- Link between the shoulder and elbow joints of a robot arm that lifts 12 kg.
- Datum: the shoulder socket's rim. The elbow socket's rim faces it, 435.5 mm away.
- Shoulder socket: 144 mm outside, bore 126, 17 deep; twelve M5 x 16 radial screws 6.5 mm inside the rim, and a slot for a 6 mm dowel.
- Elbow socket: 114 outside, bore 96, 15 deep; twelve M4 x 16 at 5.5 mm, and a slot for a 4 mm dowel on the same side.
- In both sockets the screws are evenly spaced, and the slot lies midway between two of them.
- Hose clamps, 18 mm wide, grip cylinders of 144 and 114 mm, centred 24 and 399.5 mm from the datum.
- A wire harness runs through. At each end a bracket holds it by two M3 screws, 115 and 86 mm apart.
- Bending: up to 420 N m. The elbow may tilt by 2 mrad.
- Light; dusty hall; 300 a year.

Tilt governs here, not strength, so the metal belongs far from the axis in a thin tube.

The waist is 108 mm outside with a 4.5 mm wall. At 420 N m it sees 420,000 x 54 / 1.96 million = 12 MPa. A tube of that section all the way would tilt by 420,000 x 435 / (70,000 x 1.96 million) = 1.3 mrad.

Straight lands of 36 and 47 mm at the ends give the clamps their cylinders. Between them the skin narrows to save weight.

The spigots are turned to 0.06 mm under their bores, 13 and 11 mm long. Their walls are 10 and 9 mm thick, for the radial threads, the dowels and the brackets' M3 holes. Behind them the inside widens again, so no steel core could be drawn. At 300 a year a sand casting in A356 with a sand core does it at low tooling cost. Only the ends are machined.

The part in build123d (millimetres):

```python
"""Upper arm."""

from dataclasses import dataclass
from typing import NamedTuple
from build123d import *

UPPER_ARM = 607
GAP = 0.5  # between two links that turn on each other
LEAD = 0.5  # lead-in chamfer
SLIP = 0.04
PITCH = {2.5: 0.45, 3: 0.5, 4: 0.7, 5: 0.8, 6: 1.0, 8: 1.25, 10: 1.5, 20: 1.5}
CLEAR = {2.5: 2.9, 3: 3.4, 4: 4.5, 5: 5.5, 6: 6.6, 8: 9.0}
SINK = 2.24  # ISO 10642 head over its thread


@dataclass(frozen=True)
class Socket:
    """The end of a link: it takes a spigot, clocked by a dowel in a slot and drawn tight all round by radial screws under a band."""

    outside: float
    bore: float
    band: float  # width
    groove: float  # depth under the band
    wall: float  # of the spigot
    screw: int
    screw_length: int
    screws: int
    pin: tuple  # the dowel: size, length

    spigot = property(lambda k: k.band)
    depth = property(lambda k: k.band + 4)
    rebate = property(lambda k: k.outside - 2 * k.groove)
    throat = property(lambda k: k.bore - 4)
    slot = property(lambda k: (k.pin[0] + SLIP, (k.band + k.pin[0]) / 2 + 0.5))  # width, depth


SPIGOT_PLAY, PIN_PROUD = 0.06, 5
BIG = Socket(outside=144, bore=126, band=13, groove=2.5, wall=10, screw=5, screw_length=16, screws=12, pin=(6, 12))
MID = Socket(outside=114, bore=96, band=11, groove=2, wall=9, screw=4, screw_length=16, screws=12, pin=(4, 10))


@dataclass(frozen=True)
class Board:
    """A drive board, with all its sockets on top."""

    radius: float
    flat: float  # at +x: the harness passes here
    edge: float  # at +y and -y: the leads of motor, brake and encoders pass here
    hole: float
    posts: float  # radius of the four standoffs
    inlet: float  # x of the sockets on the shaft's side
    outlet: float  # x of the sockets on the branch's side
    power: tuple  # y of each side's power sockets
    bus: float  # y of each side's signal socket
    motor: tuple  # x of the motor's sockets
    slot: float  # length of the rear wall's slot for their plugs
    hub: float  # radius of the cable plate's middle
    relief: int  # the hole in it for the strain relief
    track: float  # radius of the output encoder's ring
    window: float  # width of the carrier's openings for the leads

    leads = property(lambda b: b.edge - 4.5)  # y of the motor's sockets, and -y of those for brake and encoders
    head = property(lambda b: b.track + 6)  # radius of the read head


BIG_BOARD = Board(radius=52, flat=44, edge=46, hole=22, posts=38.5, inlet=-42, outlet=31, power=(-13, 13), bus=0, motor=(-7, 7), slot=22, hub=14, relief=16, track=21, window=44)
BOARD_THICK = 1.6
PLATE_THICK = 1.5


@dataclass(frozen=True)
class Drum:
    """The outside of a housing. z runs from its output face to its cap, x along its branch."""

    diameter: float
    taper: float  # length over which it narrows to the output face
    centre: float  # z of the branch
    branch: float  # length of the branch
    blend: float
    seam: float  # z of the slanted seam on the axis
    end: Socket  # on the output side
    side: Socket  # in the branch

    radius = property(lambda d: d.diameter / 2)


@dataclass(frozen=True)
class Joint(Drum):
    """One size of joint. All below its drum is inside it."""

    size: int  # of the strain wave gear
    ratio: int
    cap: float  # height over the seam
    flange: float  # z of the output bearing's inner ring
    reducer: float  # outside diameter
    roller: tuple  # crossed roller bearing: race diameter, bore, width
    hub: tuple  # of its inner ring: diameter, length
    cup: float  # z of the flexible cup's floor
    spline: float  # length of the circular spline
    flex: float  # diameter of the flexible cup
    reducer_bolts: tuple  # count, thread, length, circle
    flange_bolts: tuple
    dowel: int
    plate: float  # thickness of the bearing plate
    motor: tuple  # outside, bore, stack, end winding
    bearing: tuple  # number, bore, outside
    shaft_bore: float
    tube: tuple  # output shaft: outside, bore
    relief: int  # the hole for the strain relief in its mouth
    tail_bearing: tuple  # of the output shaft: number, bore, outside
    seal: float  # bore of the output flange's lip seal
    shaft_seal: tuple  # between wave generator and output shaft: outside, width
    brake: tuple  # outside, length, bolt circle, screw length
    lead_slot: float  # y of the slot for the motor's plug
    carrier_screw: int  # length
    standoffs: tuple  # under the board, the cable plate and the cap
    board: Board
    coils: int = 12
    magnets: int = 10
    grooves: tuple = (0, 0)  # for the end windings: depth in the bearing plate and in the rear wall

    z_tip = property(lambda j: -GAP - j.end.spigot)
    z_hub = property(lambda j: j.flange - j.hub[1])
    z_roller = property(lambda j: j.flange + 1 + j.roller[2])
    z_reducer = property(lambda j: j.z_roller + j.spline)
    z_seat = property(lambda j: j.z_reducer + j.plate)
    z_stack = property(lambda j: j.z_seat - j.grooves[0] + MOTOR_GAP + j.motor[3])
    z_stack_end = property(lambda j: j.z_stack + j.motor[2])
    z_wall = property(lambda j: j.z_stack_end + j.motor[3] + MOTOR_GAP - j.grooves[1])
    z_rear = property(lambda j: j.z_wall + BEARING_WIDTH + LIP)
    z_encoder = property(lambda j: j.z_rear + j.brake[1])
    z_track = property(lambda j: j.z_encoder + READER_THICK + READ_GAP)
    z_tail = property(lambda j: j.z_track + RING_THICK)
    z_tail_bearing = property(lambda j: j.z_tail + 1 + CARRIER_LIP)
    z_head = property(lambda j: j.z_tail_bearing + TAIL_WIDTH)
    z_carrier = property(lambda j: j.z_head + HEAD_RECESS)
    z_ring = property(lambda j: j.z_head + READER_THICK + READ_GAP)
    z_board = property(lambda j: j.z_carrier + j.standoffs[0])
    z_plate = property(lambda j: j.z_board + BOARD_THICK + j.standoffs[1])
    z_boss = property(lambda j: j.z_plate + PLATE_THICK + j.standoffs[2])
    z_cam = property(lambda j: j.z_reducer - 1 - round(j.flex / 5))
    nose = property(lambda j: j.bearing[1] - 1)  # both ends of the motor shaft
    track_seat = property(lambda j: j.bearing[1] - 2)  # of the motor encoder's ring
    flats = property(lambda j: j.bearing[1] - 3)
    barrel = property(lambda j: j.bearing[1] + 3)  # the rotor's seat
    winding_room = property(lambda j: (j.motor[1], j.motor[0] - 2 * STATOR_SHOULDER))  # inside, outside
    tube_seat = property(lambda j: j.tail_bearing[1])  # both ends of the output shaft


BEARING_WIDTH = 7
LIP = 2
MOTOR_GAP, STATOR_SHOULDER = 1, 1.5  # from end windings and rotor to the housing and the bearing plate; width of the stator's stop
READER_THICK = 2
READ_GAP = 0.5
RING_THICK = 5
TAIL_WIDTH = 4
CARRIER_LIP = 1
HEAD_RECESS = 1
LARGE = Joint(
    diameter=152, taper=15, centre=96, branch=95.5, blend=6, seam=149, end=BIG, side=BIG, size=32, ratio=120, cap=59,
    flange=7, reducer=138, roller=(100, 50, 24), hub=(90, 6), cup=16, spline=26, flex=81, reducer_bolts=(12, 6, 60, 125), flange_bolts=(8, 8, 25, 76), dowel=6,
    plate=6, motor=(115, 74, 25, 7.5), bearing=(6807, 35, 47), shaft_bore=27, tube=(22, 17), relief=16, tail_bearing=(6704, 20, 27), seal=130, shaft_seal=(28, 4),
    brake=(70, 21, 62, 30), lead_slot=45, carrier_screw=40, standoffs=(8, 20, 18), board=BIG_BOARD)
MEDIUM = Joint(
    diameter=121, taper=3, centre=64, branch=76, blend=3, seam=105, end=MID, side=MID, size=25, ratio=100, cap=41,
    flange=5, reducer=107, roller=(78, 40, 17), hub=(67, 11), cup=9, spline=17, flex=63, reducer_bolts=(10, 5, 45, 96), flange_bolts=(8, 6, 16, 58), dowel=5,
    plate=5, motor=(85, 62, 20, 5.5), bearing=(6806, 30, 42), shaft_bore=22, tube=(18, 14), relief=11, tail_bearing=(6703, 17, 23), seal=100, shaft_seal=(24, 3),
    brake=(62, 16, 54, 25), lead_slot=36.5, carrier_screw=35, standoffs=(8, 8, 8), board=BIG_BOARD, coils=18, magnets=16, grooves=(2, 4))


@dataclass(frozen=True)
class Link:
    length: float
    waist: float
    waist_at: float
    lands: tuple  # straight at each end
    wall: float
    ends: tuple
    clamps: tuple  # the hose clamps, from each end
    hose: float  # degrees from the dowels to the hose


UPPER = Link(UPPER_ARM - LARGE.branch - MEDIUM.branch, waist=108, waist_at=270, lands=(36, 47), wall=4.5, ends=(BIG, MID), clamps=(24, 36), hose=90)
G14_PITCH = 1.337
KEY_NOTCH = (3.2, 13)  # IEC 60947-5-1 key recess of a 22 mm hole: width, reach from the centre
DOWN = (Align.CENTER, Align.CENTER, Align.MAX)
FLIP = Rot(180, 0, 0)


def radial(socket, diameter, z):
    return [Rot(0, 0, 360 * (k + 0.5) / socket.screws) * Pos(diameter / 2, 0, z) * Rot(0, 90, 0) for k in range(socket.screws)]


class Holes(NamedTuple):
    """A pattern of holes: plain, keyed (with a notch), reamed, dowel (blind and reamed), sunk (for a countersunk screw), tapped (right through) or blind (tapped)."""

    places: list
    kind: str
    size: float
    depth: float
    fine: float = 0  # the pitch, if it isn't the usual one
    reach: float = 0  # of the drill, where it runs on past the thread

    pitch = property(lambda h: h.fine or PITCH.get(h.size, G14_PITCH))
    core = property(lambda h: round((h.size - h.pitch) * 20) / 20)
    drilled = property(lambda h: h.reach or h.depth + 3 * h.pitch)


def drill(*patterns):
    """Takes patterns of holes out of the piece that is being built."""
    for holes in patterns:
        with Locations(*holes.places):
            Cylinder((CLEAR[holes.size] if holes.kind == "sunk" else holes.size) / 2, holes.depth, align=DOWN, mode=Mode.SUBTRACT)
            if holes.kind == "blind":
                Cylinder(holes.core / 2, holes.drilled, align=DOWN, mode=Mode.SUBTRACT)
            if holes.kind == "keyed":
                Box(*KEY_NOTCH, holes.depth, align=(Align.CENTER, Align.MIN, Align.MAX), mode=Mode.SUBTRACT)
            if holes.kind == "sunk":
                head = SINK * holes.size / 2
                add(Pos(0, 0, 1 - head) * Solid.make_cone(1, head + 0.3, head - 0.7), mode=Mode.SUBTRACT)


def spigot_pin(socket, at):
    return at * Pos(socket.bore / 2, 0, socket.band / 2) * Rot(0, 90, 0)


def spigot_holes(socket, at, solid=False):
    """For the radial screws and the dowel: through a spigot's wall, or blind in a solid one."""
    screws, pin = [at * place for place in radial(socket, socket.bore, socket.band / 2)], [spigot_pin(socket, at)]
    if solid:
        reach = socket.screw_length - (socket.rebate - socket.bore) / 2
        return [Holes(screws, "blind", socket.screw, reach + 1.5 * PITCH[socket.screw]), Holes(pin, "dowel", socket.pin[0], socket.pin[1] - PIN_PROUD + 2)]
    return [Holes(screws, "tapped", socket.screw, socket.wall + 1), Holes(pin, "reamed", socket.pin[0], socket.wall + 1)]


def link_ends(link):
    return [FLIP, Pos(0, 0, link.length)]


def spigot_profile(socket):
    """From the spigot's tip to the link's outside, in the socket's frame."""
    r = (socket.bore - SPIGOT_PLAY) / 2
    return [(r - LEAD, socket.spigot), (r, socket.spigot - LEAD), (r, 0), (socket.outside / 2, 0)]


def link_body(link, inset, first, last):
    """A waisted body of revolution, inset under the skin, between two runs of corners that begin and end on the axis."""
    (low, high), (a, b) = link.ends, link.lands
    start, end = (low.outside / 2 - inset, a), (high.outside / 2 - inset, link.length - b)
    with BuildPart() as body:
        with BuildSketch(Plane.XZ):
            with BuildLine():
                Polyline(end, *last, *first, start)
                Spline(start, (link.waist / 2 - inset, link.waist_at), end, tangents=[(-0.1, 1), (0, 1), (0.04, 1)])
            make_face()
        revolve(axis=Axis.Z)
    return body.part


def link_room(link, past=1):
    def mouth(socket):
        throat = socket.bore / 2 - socket.wall
        return [(0, socket.spigot + past), (throat, socket.spigot + past), (throat, -3), (socket.outside / 2 - link.wall, -20)]

    low, high = link.ends
    return link_body(link, link.wall, [(r, -z) for r, z in mouth(low)], [(r, link.length + z) for r, z in mouth(high)[::-1]])


def bridge_bolts(socket, z):
    return [Pos(0, side * (socket.bore - socket.wall - 1) / 2, z) for side in (1, -1)]


def link_holes(link):
    patterns = []
    for socket, at in zip(link.ends, link_ends(link)):
        patterns += [*spigot_holes(socket, at), Holes([at * place for place in bridge_bolts(socket, socket.spigot)], "blind", 3, 6)]
    return patterns


link = UPPER

low, high = link.ends
first = [(0, -low.spigot), *[(r, -z) for r, z in spigot_profile(low)]]
last = [*[(r, link.length + z) for r, z in spigot_profile(high)[::-1]], (0, link.length + high.spigot)]
with BuildPart() as tube:
    add(link_body(link, 0, first, last))
    add(link_room(link), mode=Mode.SUBTRACT)
    drill(*link_holes(link))

result = tube.part
```
